- Servo motor's middle housing; holds the stator between two brackets.
- Datum: front end and shaft axis; top at 90°, seen from the front.
- Stator: 122.125 to 122.150 outside, 50 long, starting 18 behind the datum; enters from the rear, stays tight to 100 °C. Two 4.3 keyways, 15.2 either side of the top.
- Bracket spigots: 121 (front) and 123 (rear), 6 long, O-ring sealed; joint faces 86 apart; 4.2 dowel holes at radius 66, -54°. The rear one must lever off.
- Four M5 tie bolts on a 136 circle at 60, 150, 240 and 330°.
- Four M8 cap screw heads, 13 across, on a 145 circle at 45° pass outside.
- Connector box on a flat 65 above the axis: four M3 on a 31.8 square centred 61.5 behind the datum; M4 earth screw 59.6 behind, 12 left; three 2.3 mm leads crossing 72 behind.
- Outside: within 130 square.
- 12,000 a year.

The section is the same from end to end, so I extrude it in 6063-T6 and saw it to 86. Corner hollows of R13 clear the screw heads by 0.5 mm.

The bores step 121, 122, 123 toward the rear. The stator passes the rear register freely and stops on a 0.5 shoulder, and one chucking keeps all three true.

With the seat at 122 less up to 0.025, interference is 0.125 to 0.175. The smaller value is used up after 0.125 / (122 x 0.0000117) = 88 K, so the fit holds to about 108 °C. The larger strains the wall by 0.175 / 122, about 99 MPa on average. The flats' middles are only 4 mm thick and also bend, so I expect about 150 there, under the 170 yield.

Two holes in the top take keys that guide the stator in. A 13 x 21 window passes the leads. Notches in the rear end, outside the O-ring, take a lever.

The model, in CadQuery:

```python
"""Frame. The solid's origin is the datum, with z toward the front and y up; FRAME_FRONT, CORE_FRONT, POWER_AT and WINDOW_AT count from 15 in front of it."""

from math import cos, radians, sin, tan
import cadquery as cq

FLANGE = 130
TIE_PCD = 136
TIE_ANGLE = 60
TIE_HOLE = 5.8
FRAME_FRONT, FRAME_LENGTH = -15, 86
FLAT_HALF, EDGE_R, HOLLOW_R = 42.5, 2, 13  # the hollows clear the heads of M8 cap screws
GROOVE_W, GROOVE_DEPTH, GROOVE_R = 3, 1.5, 0.4
SIDE_GROOVES = (19, 25)
TOP_GROOVES = (24, 30, 36)  # repeated on the underside
FRONT_REGISTER, STATOR_SEAT, REAR_REGISTER = 121, 122, 123
SEAT_RELIEF = (2, 0.3)  # width and depth, at the stator's shoulder
WINDOW_AT, WINDOW_W, WINDOW_L, WINDOW_R = -88, 21, 13, 3.5  # way for the phase leads
EARTH_X = -12
EARTH_D = 4
PRY_X, PRY_NOTCH, PRY_FLOOR, PRY_DEPTH, PRY_R = 24, (8, 10), 61, 1.5, 3.5  # two opposed notches outside the seal, to lever the rear bracket off
PIN_D = 4
PIN_L = 12
PIN_PRESS = 0.03
DOWEL_R, DOWEL_ANGLE, DOWEL_OUT, DOWEL_ROOM = 66, -54, 3, 1
KEY_ALONG = 9.4
KEY_ACROSS = 15.2
MOUTH_L, MOUTH_ANGLE = 1.4, 20
CORE_FRONT, LAMINATION_T, LAMINATIONS = -33, 0.5, 100
CORE_LENGTH = LAMINATION_T * LAMINATIONS
CORE_REAR = CORE_FRONT - CORE_LENGTH
M3 = 3
POWER_AT = -76.5
POWER_HOLES = 31.8
POWER_PINS = [(8.7, 180 - k * 360 / 7) for k in range(-1, 6)] + [(0, 0)]  # A to H


def polar(radius, angle):
    return radius * cos(radians(angle)), radius * sin(radians(angle))


def lean(height, angle):
    return height * tan(radians(angle))


def prism(corners, length):
    """A bar from z = 0 back to -length, its section through corners (u, v, fillet radius)."""
    body = cq.Workplane("XY").polyline([corner[:2] for corner in corners]).close().extrude(-length)
    for radius in sorted({corner[2] for corner in corners}):
        spots = [cq.Vector(u, v, -length / 2) for u, v, r in corners if r == radius]
        body = (
            body.edges("|Z")
            .filter(lambda e: any((e.Center() - spot).Length < 1e-4 for spot in spots))
            .fillet(radius)
        )
    return body


def body_corners(across, flat_half, side_grooves=(), top_grooves=()):
    """The motor's cross-section: four flats, with a hollow at each corner for the mounting bolts."""
    def flat(grooves):
        a, b = across / 2, across / 2 - GROOVE_DEPTH
        return [(u, g + v, GROOVE_R) for g in grooves for u, v in ((a, 0), (b, 0), (b, GROOVE_W), (a, GROOVE_W))] + [(a, flat_half, EDGE_R)]

    quarter = flat(side_grooves) + [(flat_half, flat_half, HOLLOW_R)] + [(v, u, r) for u, v, r in reversed(flat(top_grooves))]
    half = quarter + [(-u, v, r) for u, v, r in reversed(quarter)]
    return half + [(-u, -v, r) for u, v, r in half]


MOUTH_FLARE, DOWEL_AT = lean(MOUTH_L, MOUTH_ANGLE), polar(DOWEL_R, DOWEL_ANGLE)
FRAME_CORNERS = body_corners(FLANGE, FLAT_HALF, SIDE_GROOVES, TOP_GROOVES)
FRAME_VOIDS = [polar(TIE_PCD / 2, first + 90 * k) for first in (TIE_ANGLE, 90 - TIE_ANGLE) for k in range(4)]
FRAME_BORE = [(REAR_REGISTER / 2 + MOUTH_FLARE, -FRAME_LENGTH), (REAR_REGISTER / 2, MOUTH_L - FRAME_LENGTH),
              (REAR_REGISTER / 2, CORE_REAR - FRAME_FRONT - 2), (STATOR_SEAT / 2, CORE_REAR - FRAME_FRONT),
              (STATOR_SEAT / 2, CORE_FRONT - FRAME_FRONT), (FRONT_REGISTER / 2, CORE_FRONT - FRAME_FRONT),
              (FRONT_REGISTER / 2, -MOUTH_L), (FRONT_REGISTER / 2 + MOUTH_FLARE, 0)]
EARTH_AT = POWER_AT + polar(*POWER_PINS[3])[0]
KEYS = [(side * KEY_ALONG, side * KEY_ACROSS) for side in (-1, 1)]
PIN_SEAT, DOWEL_DEPTH = PIN_D - PIN_PRESS, PIN_L - DOWEL_OUT + DOWEL_ROOM
PRY_NOTCHES = [(side * PRY_X, side * (PRY_FLOOR + PRY_NOTCH[1] / 2)) for side in (-1, 1)]

frame = prism(FRAME_CORNERS, FRAME_LENGTH)
frame = frame.cut(cq.Workplane("XY").pushPoints(FRAME_VOIDS).circle(TIE_HOLE / 2).extrude(-FRAME_LENGTH))
bore = (
    cq.Workplane("XZ")
    .polyline([(0, -FRAME_LENGTH), *FRAME_BORE, (0, 0)])
    .close()
    .revolve(360, (0, 0, 0), (0, 1, 0))
)
relief = (
    cq.Workplane("XY")
    .workplane(offset=CORE_FRONT - FRAME_FRONT - SEAT_RELIEF[0])
    .circle(STATOR_SEAT / 2 + SEAT_RELIEF[1])
    .extrude(SEAT_RELIEF[0])
)
frame = frame.cut(bore).cut(relief)

# in the top flat: the window for the leads, the box's four threads, the earth thread and the keys' holes
top = cq.Workplane(cq.Plane(origin=(0, 0, -FRAME_FRONT), xDir=(0, 0, 1), normal=(0, 1, 0)))
window = top.center(WINDOW_AT, 0).rect(WINDOW_L, WINDOW_W).extrude(FLANGE / 2).edges("|Y").fillet(WINDOW_R)
threads = top.center(POWER_AT, 0).rarray(POWER_HOLES, POWER_HOLES, 2, 2).circle(M3 / 2).extrude(FLANGE / 2)
keys = top.center(POWER_AT, 0).pushPoints(KEYS).circle(PIN_SEAT / 2).extrude(FLANGE / 2)
earth = top.center(EARTH_AT, EARTH_X).circle(EARTH_D / 2).extrude(FLANGE / 2)
frame = frame.cut(window).cut(threads).cut(keys).cut(earth)

# in the ends: the dowels' holes and the pry notches
dowels = (
    cq.Workplane("XY")
    .pushPoints([(*DOWEL_AT, -DOWEL_DEPTH), (*DOWEL_AT, -FRAME_LENGTH)])
    .cylinder(DOWEL_DEPTH, PIN_SEAT / 2, centered=(True, True, False))
)
notches = (
    cq.Workplane("XY")
    .workplane(offset=-FRAME_LENGTH)
    .pushPoints(PRY_NOTCHES)
    .rect(*PRY_NOTCH)
    .extrude(PRY_DEPTH)
    .edges("|Z")
    .fillet(PRY_R)
)
frame = frame.cut(dowels).cut(notches)

result = frame
```
